Motor controllers sit inside the belly of our survey drone, and the only cooling air is outside. Design the panel that closes one belly opening, carries two controllers and passes their heat out.

Measured from the opening's centre:
- The window is 66 mm across and 72 mm along.
- A recess round it is 74.6 x 96.6 mm, with a flat floor and 6 mm corners. The belly is slightly curved, so the recess is about 2 mm deep at its long sides and 3 mm on the centreline. In the aft opening of the three the belly rises toward the tail, and the long sides are only about 0.6 mm deep at their rear ends.
- M3 threads lie 30 mm to each side and 42 mm fore and aft.

Each controller is 56 x 32 x 12 mm, weighs 58 g and gives off about 20 W in a hover of a few minutes. On one panel a 44 x 36 x 12 mm, 6 W transmitter replaces the second controller. Panel and units must come off together from below. Expect light rain and stones. Yearly need: 120, three per aircraft.

Heat decides the material. Two controllers pass 40 W through 36 cm² of contact. Across 2 mm of aluminium that costs less than 0.2 K; across 2 mm of nylon it would cost about 90 K.

The panel is therefore a flat plate of 5052-H32, laser-cut, tumbled and painted on the outside. It needs no bends or machining. At 2 mm it lies nearly flush with the belly along its long sides, except at the rear of the aft opening, where its edges stand about 1.4 mm proud.

It measures 74 x 96 mm, which leaves 0.3 mm all round, and its 6 mm corners follow the recess. Four 3.4 mm holes at 60 x 84 mm take M3 screws from below. The units stay on the plate's inner face and pass through the window with it.

The plate weighs 38 g and soaks up some of the heat of a short hover. The temperature at the end of a long one has to be tested.

The part in CadQuery (millimetres):

```python
"""Heat spreader. A panel of the belly, in the airstream; it comes off with the two units that it cools."""

import cadquery as cq

SPREADER = (74, 96, 2)
SPREADER_HOLES = (60, 84)

result = (
    cq.Workplane("XY")
    .box(*SPREADER, centered=(True, True, False))
    .edges("|Z")
    .fillet(6)
    .faces(">Z")
    .workplane(origin=(0, 0, 0))
    .rarray(*SPREADER_HOLES, 2, 2)
    .hole(3.4)
)
```
